Half a turn of this dial with a screwdriver sets a breaker's overload trip from 64 to 80 A by sliding the trip bar 3 mm, and the setting has to survive the shocks of 10,000 switching operations at up to 40 °C. It turns in a 5.2 mm bore, 4.5 mm long, in the front cover; above the bore is a seat 8.1 mm in diameter and 1.8 mm deep, closed by a window, and a half-round stop recess of 7.9 mm diameter, its straight side 0.7 mm beyond the dial's axis, is sunk 1.6 mm below that seat. The trip bar's fork, 2.1 mm between its tines, lies 9.3 to 13.3 mm below the seat, slides 1.5 mm to each side of the dial's axis, and meets the dial from below as the cover goes on; 100,000 dials are needed a year.

An eccentric pin turns half a revolution into a slide: set 1.5 mm off the axis, it travels 2 x 1.5 = 3 mm. The pin is 1.9 mm thick, 0.2 mm less than the fork, and its pointed end finds the fork during assembly. The fork lags by that play and slides 2.8 mm, so each end setting falls 0.1 mm short: at 16 A over 3 mm that is about 0.5 A, under 1% of the current set. The pin lies within the 5 mm shaft, so the dial drops into its bore from the front. A clip below the cover then keeps it there.

An O-ring holds the setting. Its groove leaves 0.8 mm for a 1 mm cord, which squeezes it by 20%. At both end settings the pin lies in line with the bar's travel, so a push from the bar has no lever to turn the dial.

A lug in the stop recess limits the turn to 180°. The dial is injection moulded in stiff PBT-GF30, parted through its axis so that the two halves form the grooves; a slide forms the screwdriver cross, whose longer arm is the pointer.

The part in FreeCAD (millimetres):

```python
"""Dial, about its own axis, front up. Heights run from the breaker's back, so the seat is at z = 83."""

import math

import FreeCAD as App
import Part
from FreeCAD import Vector

DRAFT = 0.5
DIAL_D = 7.8
DIAL_SEAT = 83
DIAL_ROOF = 78.5
THROW = 1.5
RING_Z, RING_GROOVE, CLIP_Z, LUG_H = 80, (3.6, 1.3), DIAL_ROOF - 0.95, 1.4  # friction ring, clip and stop lug of the dial
WINDOW_Z = 84.8
BAR = Vector(41.7, 0, 72)  # the trip bar's axis in the breaker; only its height is used here


def rod(d, z0, z1, y=0):
    """An upright cylinder from z0 up to z1."""
    return Part.makeCylinder(d / 2, z1 - z0, Vector(0, y, z0))


def rect(x0, x1, y0, y1, z):
    """A closed rectangular wire at height z."""
    return Part.makePolygon([
        Vector(x0, y0, z), Vector(x1, y0, z), Vector(x1, y1, z), Vector(x0, y1, z), Vector(x0, y0, z),
    ])


def slot(x0, x1, y0, y1, top, depth):
    """A slot cutter that narrows from the top down."""
    inset = depth * math.tan(math.radians(DRAFT))
    return Part.makeLoft([
        rect(x0, x1, y0, y1, top),
        rect(x0 + inset, x1 - inset, y0 + inset, y1 - inset, top - depth),
    ], True, True)


dial = rod(5, BAR.z + 2, DIAL_SEAT).fuse(rod(DIAL_D, DIAL_SEAT, WINDOW_Z - 0.2))
for z, (d, width) in ((RING_Z, RING_GROOVE), (CLIP_Z + 0.35, (4, 0.8))):
    z0, z1 = z - width / 2, z + width / 2
    dial = dial.cut(rod(DIAL_D, z0, z1).cut(rod(d, z0, z1)))

# stop lug and pointed eccentric
lug = Part.makeBox(1.4, 1.75, LUG_H, Vector(-0.7, 2, DIAL_SEAT - LUG_H))
eccentric = rod(1.9, BAR.z - 3.5, BAR.z + 2, THROW)
point_h = 1.2
point = Part.makeCone(
    1.9 / 2, 1.9 / 2 - point_h * math.tan(math.radians(25)), point_h,
    Vector(0, THROW, BAR.z - 3.5), Vector(0, 0, -1),
)
dial = dial.multiFuse([lug, eccentric, point]).removeSplitter()

for sizes in ((-0.45, 0.45, -2.4, 3.1), (-2.4, 2.4, -0.45, 0.45)):
    dial = dial.cut(slot(*sizes, WINDOW_Z, 1))

result = dial.removeSplitter()
Part.show(result)
```
